A van's front suspension arm is cut from 10 mm steel plate. At each of its two inner pivots it needs a housing for a spherical bearing.

- Bearing: 25 mm outside, outer ring 14 mm wide, pressed in. It must not creep or walk out.
- The pivot axis lies in the plate's middle plane, parallel to the plate's straight edge and 20 mm from it. That edge is 26 mm long and is welded to the housing.
- The housing swings between two lugs 40 mm apart, and the arm may tilt slightly. A frame rail runs 35 mm from the axis on the far side.
- Cornering and braking together: 5.4 kN across the axis and 1.3 kN along it.
- Spray and salt. Yearly need 1,600.

A plain ring turned from S355 bar does this, and the steel welds to the arm. The plate's edge lies 20 mm from the axis, so the outside is 40 mm and just meets it.

The bore is 24.97 mm, a light press for the 25 mm bearing, and retaining compound helps it hold the 1.3 kN along the axis. Each end of the bore opens to 27 mm over 1 mm, so the bearing starts straight. Under 5.4 kN the ring presses on the bore with 5,400 / (25 x 14) = 15 MPa.

At 30 mm long, the sleeve takes the whole 26 mm edge with a little over for the weld. It also leaves 5 mm to each lug for tilt. The wall is 7.5 mm, far more than the load asks. That thickness stiffens the bore, but a weld along one side can still pull it out of round by more than the 0.03 mm of the press. So the bore is first turned to 24 mm, and bored to the drawn 24.97 mm once the sleeve is welded to the arm. The outer edges have 1 mm chamfers. Paint keeps the salt off the welded arm and its sleeves, with the bores masked. The bearing covers only 14 mm of the 30 mm, so the bare steel on either side of it is brushed with anti-rust wax once it is pressed in.

CAD program (FreeCAD, mm):

```python
"""Arm sleeve."""

import FreeCAD as App
import Part
from FreeCAD import Vector


def turned(*profile):
    """Revolves corners (radius, height) about the Z axis."""
    points = [Vector(radius, 0, height) for radius, height in profile]
    face = Part.Face(Part.makePolygon(points + points[:1]))
    return face.revolve(Vector(0, 0, 0), Vector(0, 0, 1), 360)


BUSH_SEAT = 24.97  # press fit, with retaining compound
ARM_SLEEVE = [(13.5, -15), (19, -15), (20, -14), (20, 14), (19, 15), (13.5, 15), (BUSH_SEAT / 2, 14), (BUSH_SEAT / 2, -14)]

sleeve = turned(*ARM_SLEEVE)

result = sleeve
Part.show(result)
```
